This part turns on the robot's base and carries the whole arm. Datum: swivel axis; z up from the mounting face, x forward, y left; mm.

- Swivel reducer: from below against z 140; pilot 182, flange 222.
- Swivel motor: frame 80, pilot 70, shaft down, flange at (26.7, 73.3, 200).
- Shoulder axis: across, at x 155, z 450. Its reducer (pilot 140, flange 170) seats at y −48 from the right, its motor (frame 130, pilot 110) at y −8 from the left.
- The lower arm passes at y −71. Its dog (48 wide with rubber, 14 high, 118 out, 14.5° behind the arm's centre line) stops just past 90° back and 155° forward.
- The base's dog (32 wide with rubber, 163 straight back, up to z 152) stops the turret just past ±170°.
- Cable bundles of 17 and 24 mm rise through the swivel axis, in a tube 60 across that stands on the base. A shaft seal in the turret (60 × 72 × 8, z 181 to 189) runs on the tube and keeps the grease in.

Peak torques: shoulder 1,500 N m, swivel 750. Craned and shipped often. 4,000 a year.

Two reducers and two motors must keep their places under 1,500 N m, so one piece holds all four seats. It is ductile iron, for stiffness, sand cast because cores can form the hollow horn and the skirt. Milling from four sides then sets the seats.

The horn leans forward to the shoulder hub. It is scooped open toward the back and left, so that both motors go in and their plugs can be reached. The skirt is 12 mm thick.

Twelve M8 on a 204 mm circle hold the reducer's case. Tilted by 1,500 N m, the worst screw sees 4 × 1,500 / (12 × 0.204) = 2.5 kN, far below its preload.

The stop lugs for both axes are cast on. The cables leave the swivel axis into a raised box behind the horn, open on top for fitting them. An M12 thread on the hub takes the crane's eye bolt, M10 pads on both sides take shipping brackets, and four 6 mm holes drain the deck.

The M12 thread is 22 mm deep, and its drill goes 26 mm, for the 20.5 mm shank of a DIN 580 eye bolt. A thread of 19 mm would be 1.5 mm too short for it: the collar might then stand off its face, and a slanting pull could bend the bolt.

CAD program (CadQuery, mm):

```python
"""Turret."""

import math
import cadquery as cq

SHOULDER_X, SHOULDER_Z = 155, 450
SWIVEL_RANGE = (-170, 170)
SHOULDER_RANGE = (-90, 155)
CENTRE = (0, 0)
AXIS_2 = (SHOULDER_X, SHOULDER_Z)  # in the turret
LEAD_IN = 0.5
DRAFT = 2
FLAT_CORNER = 10  # what the end mill leaves in a pocket
WAYS = {"+Y": (0, 1, 0), "-Y": (0, -1, 0), "+Z": (0, 0, 1), "-Z": (0, 0, -1)}
PITCH = {4: 0.7, 5: 0.8, 6: 1, 8: 1.25, 10: 1.5, 12: 1.75}
DRILL_POINT = 140


def point(way, level, spot=CENTRE):
    u, v = spot
    return (u, level, v) if way[1] == "Y" else (u, v, level)


def site(way, level, spot=CENTRE):
    """The place on a face, with z along way."""
    return cq.Location(cq.Plane(point(way, level, spot), (1, 0, 0), WAYS[way]))


def polar(r, angle, centre=CENTRE):
    return centre[0] + r * math.cos(math.radians(angle)), centre[1] + r * math.sin(math.radians(angle))


def ring(pcd, count, phase=0, centre=CENTRE):
    return [polar(pcd / 2, phase + 360 * k / count, centre) for k in range(count)]


def grid(us, vs):
    return [(u, v) for u in us for v in vs]


def spun(points):
    """A solid of revolution about z from (radius, z) corners."""
    corners = [p for p, q in zip(points, points[1:] + points[:1]) if p != q]
    return cq.Workplane("XZ").polyline(corners).close().revolve(360, (0, 0, 0), (0, 1, 0))


def holes(way, level, spots, kind, d, depth, drilled=0, head=0, lift=0, sink=0):
    """The cutters for a set of holes."""
    core = (d - PITCH[d] if kind == "tap" else d - 0.2 * (kind == "ream")) / 2
    mouth = [(0, lift), (head / 2, lift), (head / 2, 0), (d / 2, 0)] if head else [(0, lift), (d / 2, lift)]
    if sink:
        mouth[-1:] = [(d / 2 + sink, mouth[-1][1]), (d / 2 + sink, 0), (d / 2, -sink)]
    tip = core / math.tan(math.radians(DRILL_POINT / 2))
    floor = [(core, -depth), (core, -drilled), (0, -drilled - tip)] if drilled else [(0, -depth)]
    cutter = spun(mouth + [(d / 2, -depth)] + floor).val()
    return [cutter.moved(site(way, level, spot)) for spot in spots]


def tapped(way, level, spots, size, length, grip, through=0, **more):
    """The threads for a set of screws: blind, or through a wall of that thickness."""
    depth = math.ceil(length - grip + 1.5 * PITCH[size])
    drilled = 0 if through else math.ceil(depth + 2 * PITCH[size])
    return holes(way, level, spots, "tap", size, **{"depth": through or depth, "drilled": drilled, **more})


def bore(way, spot, top, steps):
    """The cutter for a stepped seat, each step with a lead-in."""
    # steps: (diameter, level of the floor), from the outside in
    up = 1 if way[0] == "+" else -1
    points = [(0, up * top), (steps[0][0] / 2, up * top), (steps[0][0] / 2, up * steps[0][1])]
    for (_, mouth), (d, floor) in zip(steps, steps[1:]):
        points += [(d / 2 + LEAD_IN, up * mouth), (d / 2, up * mouth - LEAD_IN), (d / 2, up * floor)]
    return spun(points + [(0, points[-1][1])]).val().moved(site(way, 0, spot))


def arcs(circles):
    """Start, middle and end of each arc of the outline that runs anticlockwise round circles (u, v, radius)."""
    normals = [math.degrees(math.atan2(b[1] - a[1], b[0] - a[0]) - math.acos((a[2] - b[2]) / math.dist(a[:2], b[:2])))
               for a, b in zip(circles, circles[1:] + circles[:1])]
    out = []
    for k, (u, v, r) in enumerate(circles):
        sweep = (normals[k] - normals[k - 1]) % 360
        out.append([polar(r, normals[k - 1] + sweep * t, (u, v)) for t in (0, 0.5, 1)])
    return out


def grown(circles, by):
    return [(u, v, r + by) for u, v, r in circles]


def swung(circles, angle, centre=CENTRE):
    return [(*polar(math.hypot(u, v), math.degrees(math.atan2(v, u)) + angle, centre), r) for u, v, r in circles]


def oblong(u0, u1, v0, v1, r):
    return [(u1 - r, v0 + r, r), (u1 - r, v1 - r, r), (u0 + r, v1 - r, r), (u0 + r, v0 + r, r)]


def outline(way, level, circles):
    """The wire of such an outline, on a face."""
    sketch = cq.Workplane("XZ" if way[1] == "Y" else "XY", origin=point(way, level))
    if len(circles) == 1:
        u, v, r = circles[0]
        return sketch.transformed(rotate=(0, 0, 17), offset=(u, v, 0)).circle(r).val()
    bends = arcs(circles)
    sketch = sketch.moveTo(*bends[0][0])
    for a, b in zip(bends, bends[1:] + bends[:1]):
        sketch = sketch.threePointArc(a[1], a[2]).lineTo(*b[0])
    return sketch.wire().val()


def pad(way, start, end, circles, edge=0, angle=DRAFT):
    """An outline drawn out along way with draft, and its far edge rounded."""
    height = abs(end - start)
    near = outline(way, start, circles)
    if angle:
        far = outline(way, end, grown(circles, -height * math.tan(math.radians(angle))))
        solid = cq.Solid.makeLoft([near, far], True)
    else:
        solid = cq.Solid.extrudeLinear(near, [], cq.Vector(*WAYS[way]) * height)
    boss = cq.Workplane(obj=solid)
    if edge:
        boss = boss.faces((">" if way[0] == "+" else "<") + way[1]).edges().fillet(edge)
    return boss


def prism(axis, start, end, circles):
    return pad("+" + axis, min(start, end), max(start, end), circles, angle=0)


def section(z, x0, x1, y0, y1, n, slope):
    """The outline across Z at z: x0 to x1 wide at y = 0, y0 to y1 along the pull. n (above, below): 2 an ellipse, 6 nearly square."""
    x, half, edges = (x0 + x1) / 2, (x1 - x0) / 2, []
    for high, power in zip((y1, y0), n):
        lean = min(slope * abs(high), 0.6 * half)
        turns = [k * math.pi / 400 for k in range(401)]
        rise = [abs(math.sin(t)) ** (2 / power) if 0 < k < 400 else 0 for k, t in enumerate(turns)]
        fine = [cq.Vector(x + (half - lean * r) * math.copysign(abs(math.cos(t)) ** (2 / power), math.cos(t)), high * r, z)
                for t, r in zip(turns, rise)]
        run = [0]
        for a, b in zip(fine, fine[1:]):
            run.append(run[-1] + (b - a).Length)
        points = [fine[0]]
        for k in range(1, 12):
            s = run[-1] * k / 12
            i = max(j for j, length in enumerate(run) if length <= s)
            points.append(fine[i] + (fine[i + 1] - fine[i]) * ((s - run[i]) / (run[i + 1] - run[i])))
        points.append(fine[-1])
        ways = [cq.Vector(-lean, way * high, 0).normalized() * (run[-1] / 12) for way in (1, -1)]
        edges.append(cq.Edge.makeSpline(points, tangents=ways, parameters=list(range(13)), scale=False))
    return cq.Wire.assembleEdges(edges)


def even(rows):
    """Rows at even steps, on curves that pass through the given ones and never overshoot them."""
    steps = [math.hypot(b[0] - a[0], max(abs(v - u) for u, v in zip(a[1:5], b[1:5]))) for a, b in zip(rows, rows[1:])]
    rates = [[(v - u) / h for u, v in zip(a, b)] for a, b, h in zip(rows, rows[1:], steps)]
    slopes = [rates[0], *([2 * p * q / (p + q) if p * q > 0 else 0 for p, q in zip(a, b)] for a, b in zip(rates, rates[1:])), rates[-1]]
    out, count = [], max(round(sum(steps) / 25), 8)
    for i in range(count):
        s, k = i * sum(steps) / (count - 1), 0
        while k < len(steps) - 1 and s > steps[k]:
            s, k = s - steps[k], k + 1
        t, h = s / steps[k], steps[k]
        out.append([(1 + 2 * t) * (1 - t) ** 2 * a + t * (1 - t) ** 2 * h * p + t * t * (3 - 2 * t) * b + t * t * (t - 1) * h * q
                    for a, b, p, q in zip(rows[k], rows[k + 1], slopes[k], slopes[k + 1])])
    return out


def body(rows):
    """A smooth solid through rows (z, x from, to, y from, to, fullness above, below), parted at y = 0."""
    return cq.Workplane(obj=cq.Solid.makeLoft([section(*r[:5], r[5:], math.tan(math.radians(DRAFT))) for r in even(rows)]))


SWIVEL_MOTOR_FLANGE, SWIVEL_MOTOR_PILOT, SWIVEL_MOTOR_PCD = 8, 70, 90
SHOULDER_MOTOR_FLANGE, SHOULDER_MOTOR_PILOT, SHOULDER_MOTOR_PCD = 12, 110, 145
MODULE = 1.5  # spur gears
SWIVEL_PINION_TEETH, CENTRE_GEAR_TEETH = 25, 79
DECK_Z = 200  # the turret's motor face
SWIVEL_MOTOR_ANGLE = 70
SWIVEL_MOTOR_AT = polar(MODULE * (SWIVEL_PINION_TEETH + CENTRE_GEAR_TEETH) / 2, SWIVEL_MOTOR_ANGLE)
SWIVEL_CASE_D, SWIVEL_CASE_Z = 182, 140
TUBE_D = 60
TUBE_SEAL_D, TUBE_SEAL_W, TUBE_SEAL_Z = 72, 8, 189
SHOULDER_GEAR_CASE_D, SHOULDER_GEAR_FLANGE_D = 140, 170
SHOULDER_GEAR_FLANGE, SHOULDER_GEAR_SEAT, SHOULDER_GEAR_BACK = -68, -48, -26
SHOULDER_MOTOR_Y = -8
# where the dog stands, its width, and the rubber on each side
SWIVEL_STOP_R, SWIVEL_STOP_ANGLE, SWIVEL_STOP_DOG, SWIVEL_STOP_WALL = 163, 180, 16, 8
SHOULDER_STOP_ANGLE, SHOULDER_STOP_DOG, SHOULDER_STOP_WALL = 104.5, 28, 10
DOG_H = 14
OVERRUN = 0.5
HOME_PIN_D = 6  # at the zero of axes 1 to 3 a mastering pin passes through one link into the next


def shoulder_lug(travel, root, tip, thick):
    """The outline of the lug that the dog meets just beyond that travel."""
    side, face = math.copysign(1, travel), SHOULDER_STOP_DOG / 2 + SHOULDER_STOP_WALL
    return swung(oblong(root, tip, *sorted((side * face, side * (face + thick))), 4), SHOULDER_STOP_ANGLE + travel + side * OVERRUN, AXIS_2)


DRUM_TOP = 152
LUG_R = 9
TURRET_LOW, TURRET_TOP, SHELF_Z, SHELF_T, TURRET_WALL = 156, DECK_Z + 3, 262, 4, 12
TURRET_HUB_R, TURRET_HUB_Y = 98, SHOULDER_GEAR_FLANGE
TURRET_PLATE = [(0, 0, 167), (-140, 108, 55), (-62, 0, 145), (-140, -108, 55)]
SHELF = [(-108, 132, 18), (-141, 105, 44), (-62, 0, 135), (-141, -105, 44), (-108, -132, 18)]
HORN_ROWS = [(194, -100, 156, -130, 150, 2.6, 2.4), (230, -98, 164, -110, 148, 2.8, 2.6), (270, -92, 180, -86, 142, 2.8, 3.2),
             (315, -70, 201, -66, 128, 2.6, 4), (380, -30, 230, -61, 112, 2.5, 5), (446, 10, 250, -58, 100, 2.5, 5)]
BOWL_ROWS = [(TURRET_TOP, -86, 143, -106, 136, 2.7, 2.4), (230, -85, 150, -92, 135, 2.8, 2.6), (270, -79, 165, -69, 130, 2.8, 3.2),
             (315, -56, 186, -50, 116, 2.6, 4), (380, -16, 215, -45, 100, 2.5, 5), (440, 20, 234, -43, 88, 2.5, 5)]
SIDE_SCOOP = [(170, 248), (118, 282), (74, 324), (44, 372), (18, 420), (-16, 452)]  # the horn's edge toward the motors, (y, z)
BACK_SCOOP = [(-130, 250), (-50, 262), (5, 305), (40, 375), (66, 452)]  # and toward the back, (x, z)
CABLE_GATES = [oblong(-112, -58, -52, 12, 5), oblong(-215, -136, -165, -112, 5)]
SHELF_SPOTS = grid((-112,), (-143, 143)) + grid((-182,), (-75, 75)) + grid((-97,), (-80, 80))
TURRET_BRACKET_AT = (-30, -158)
TURRET_BRACKET_SPOTS = [(TURRET_BRACKET_AT[0] + u, TURRET_BRACKET_AT[1] + 20) for u in (-8, -32)]
TURRET_CLIP_AT, TURRET_CLIP_Z = (-130, -88), DECK_Z + 7
LIFTING_BOSS_AT, LIFTING_BOSS_Z, LIFTING_BOSS_R = (102, -31), 566, 22  # for a DIN 580 eye bolt, whose collar must seat
SWIVEL_LUG_SIDE = swung([(r, -SWIVEL_STOP_DOG / 2 - SWIVEL_STOP_WALL - 3, 3) for r in (169, 150)], SWIVEL_STOP_ANGLE - SWIVEL_RANGE[1] - OVERRUN)
SWIVEL_LUG = SWIVEL_LUG_SIDE + [(x, -y, r) for x, y, r in SWIVEL_LUG_SIDE[::-1]]
SHOULDER_LUG_BACKS = (-45, -16)  # how far back each lug reaches
SHOULDER_HOME_AT = polar(92.5, 135, AXIS_2)
SKIRT_PAD, SKIRT_PAD_Y, SKIRT_THREADS = (-112, 36), 170, grid((-92, 2), (182,))  # for the shipping brackets
DECK_RIB = [(62, -142, 7), (88, -100, 7)]
SWIVEL_PLUGS = [(-54, 12), (-30, -46)]  # grease inlet and air vent
SHOULDER_OUTLET_AT, SHOULDER_OUTLET_Z = (SHOULDER_X, -18), 552
MOTOR_X, MOTOR_Y = [round(v) for v in SWIVEL_MOTOR_AT]
TURRET_FLATS = [
    prism("Z", SHELF_Z, SHELF_Z + 5, oblong(-206, -84, -160, 160, FLAT_CORNER)),
    prism("Z", DECK_Z, TURRET_TOP + 1, oblong(MOTOR_X - 43, MOTOR_X + 43, MOTOR_Y - 43, MOTOR_Y + 43, FLAT_CORNER)),
    prism("Z", DECK_Z, TURRET_TOP + 1, oblong(-80, 20, -180, -129, FLAT_CORNER)),
]
TURRET_SEATS = [
    bore("-Z", CENTRE, 134, [(240, SWIVEL_CASE_Z), (SWIVEL_CASE_D, 162), (130, TUBE_SEAL_Z - TUBE_SEAL_W),
                             (TUBE_SEAL_D, TUBE_SEAL_Z), (TUBE_D + 4, TURRET_TOP + 1)]),
    bore("+Z", SWIVEL_MOTOR_AT, TURRET_TOP + 1, [(80, DECK_Z), (SWIVEL_MOTOR_PILOT, DECK_Z - 4)]),
    bore("-Y", AXIS_2, -74, [(206, TURRET_HUB_Y), (SHOULDER_GEAR_FLANGE_D + 2, SHOULDER_GEAR_SEAT), (SHOULDER_GEAR_CASE_D, SHOULDER_GEAR_BACK + 1)]),
    bore("+Y", AXIS_2, 60, [(166, SHOULDER_MOTOR_Y), (SHOULDER_MOTOR_PILOT, SHOULDER_GEAR_BACK - 3)]),
]
TURRET_HOLES = [
    *tapped("-Z", SWIVEL_CASE_Z, ring(204, 12, SWIVEL_MOTOR_ANGLE + 15), 8, 35, 20),  # the pinion's pocket lies midway between two
    *tapped("-Y", SHOULDER_GEAR_SEAT, ring(156, 12, 0, AXIS_2), 8, 35, SHOULDER_GEAR_SEAT - SHOULDER_GEAR_FLANGE),
    *tapped("+Z", SHELF_Z, SHELF_SPOTS, 5, 12, SHELF_T),
    *tapped("+Y", SHOULDER_MOTOR_Y, ring(SHOULDER_MOTOR_PCD, 4, 45, AXIS_2), 8, 22, SHOULDER_MOTOR_FLANGE, drilled=14),  # they end in the wall of the grease chamber
    *tapped("+Z", DECK_Z, TURRET_BRACKET_SPOTS, 6, 12, 4, TURRET_WALL),
    *tapped("+Z", TURRET_CLIP_Z, [TURRET_CLIP_AT], 4, 10, 2, head=22, lift=4),
    *tapped("+Z", DECK_Z, SWIVEL_PLUGS, 8, 8, 0, 19, head=16, lift=4),
    *tapped("+Z", LIFTING_BOSS_Z, [LIFTING_BOSS_AT], 12, 20.5, 0, depth=22, drilled=26, head=46, lift=4, sink=LEAD_IN),
    *tapped("+Z", SHOULDER_OUTLET_Z, [SHOULDER_OUTLET_AT], 8, 8, 0, drilled=48, head=14, lift=4),
    *holes("-Y", -52, [(LIFTING_BOSS_AT[0], 553)], "tap", 6, 8, 10, lift=3),
    *holes("-Z", DECK_Z - TURRET_WALL, [(-SWIVEL_STOP_R, 0)], "ream", HOME_PIN_D, TURRET_TOP - DECK_Z + TURRET_WALL),
    *holes("-Y", TURRET_HUB_Y, [SHOULDER_HOME_AT], "ream", HOME_PIN_D, 8, 9),
]
TURRET_DRAINS = holes("+Z", TURRET_TOP, [(-160, 50), (-130, -30), (40, -143), (-65, 140)], "drill", 6, TURRET_TOP - DECK_Z + TURRET_WALL)
TURRET_JIG_HOLES = [
    *tapped("+Z", DECK_Z, ring(SWIVEL_MOTOR_PCD, 4, 45, SWIVEL_MOTOR_AT), 6, 16, SWIVEL_MOTOR_FLANGE),
    *holes("+Y", SKIRT_PAD_Y, SKIRT_THREADS, "tap", 10, 19, sink=2 * LEAD_IN),
    *holes("-Y", -SKIRT_PAD_Y, SKIRT_THREADS, "tap", 10, 19, sink=2 * LEAD_IN),
]


def scoop(plane, edge):
    """What is scooped away beyond a curved edge."""
    return cq.Workplane(plane).spline(edge).lineTo(edge[0][0], edge[-1][1]).close().extrude(300, both=True)


def turret_plate():
    plate = (
        pad("+Z", TURRET_LOW, TURRET_TOP, TURRET_PLATE, 8)
        .cut(pad("+Z", TURRET_LOW, DECK_Z - TURRET_WALL, grown(TURRET_PLATE, -TURRET_WALL), 4))
        .union(pad("-Z", DECK_Z - 6, SWIVEL_CASE_Z - 4, [(0, 0, 117)]))
        .union(pad("-Z", DECK_Z - 8, DRUM_TOP - DOG_H + 2, SWIVEL_LUG, 1, 0))
    )
    for y in (6 - SKIRT_PAD_Y, SKIRT_PAD_Y - 6):
        plate = plate.union(pad("+Z", TURRET_LOW, DECK_Z - 4, oblong(*SKIRT_PAD, y - 6, y + 6, 4), 2, 1))
    return (
        plate
        .union(pad("+Z", DECK_Z - 4, TURRET_TOP + 8, DECK_RIB, 3))
        .union(pad("+Z", DECK_Z - 4, SHELF_Z + 3, SHELF, angle=1))
        .cut(pad("-Z", SHELF_Z + 4, TURRET_TOP, grown(SHELF, -TURRET_WALL - 1), 3, 1))
    )


def turret_casting():
    casting = (
        body(HORN_ROWS)
        .cut(body(BOWL_ROWS))
        .cut(scoop("YZ", SIDE_SCOOP))
        .cut(scoop("XZ", BACK_SCOOP))
    )
    for limit in SHOULDER_RANGE:
        casting = casting.cut(prism("Y", TURRET_HUB_Y - 3, TURRET_HUB_Y + DOG_H, grown(shoulder_lug(-limit, 92, 150, -50), 2)))
    casting = (
        casting
        .union(pad("+Y", TURRET_HUB_Y - 3, SHOULDER_MOTOR_Y + 3, [(*AXIS_2, TURRET_HUB_R + 1)], 10, 1))
        .union(pad("+Z", SHOULDER_Z + 50, LIFTING_BOSS_Z + 3, [(*LIFTING_BOSS_AT, LIFTING_BOSS_R + 1)], 5, 1))
        .union(pad("+Z", SHOULDER_Z + 80, SHOULDER_OUTLET_Z + 3, [(*SHOULDER_OUTLET_AT, LUG_R + 1)], 1))
    )
    for limit, back in zip(SHOULDER_RANGE, SHOULDER_LUG_BACKS):
        casting = casting.union(pad("-Y", back, TURRET_HUB_Y - 1, shoulder_lug(-limit, 84, 128, 20), 1, 1))
    casting = casting.union(turret_plate()).union(pad("+Z", DECK_Z, TURRET_CLIP_Z + 3, [(*TURRET_CLIP_AT, LUG_R)]))
    for gate in CABLE_GATES:
        casting = casting.cut(prism("Z", TURRET_TOP + 3, SHELF_Z + 10, gate))
    chamber = spun([(0, -75), (82, -75), (82, -51), (66, -51), (66, -28), (51, -28), (51, 0), (0, 0)])
    return (
        casting
        .cut(spun([(0, 130), (87, 130), (87, 159), (61, 159), (61, 178), (28, 178), (28, 210), (0, 210)]))
        .cut(cq.Workplane("XY", origin=(*SWIVEL_MOTOR_AT, 160)).circle(48 / 2).extrude(TURRET_TOP + 5 - 160))
        .cut(cq.Workplane(obj=chamber.val().moved(site("+Y", 0, AXIS_2))))
    )


turret = turret_casting()
for flat in TURRET_FLATS:
    turret = turret.cut(flat)
for seat in TURRET_SEATS:
    turret = turret.cut(cq.Workplane(obj=seat))
turret = turret.cut(cq.Workplane("XY").newObject(TURRET_HOLES + TURRET_JIG_HOLES + TURRET_DRAINS))

result = turret
```
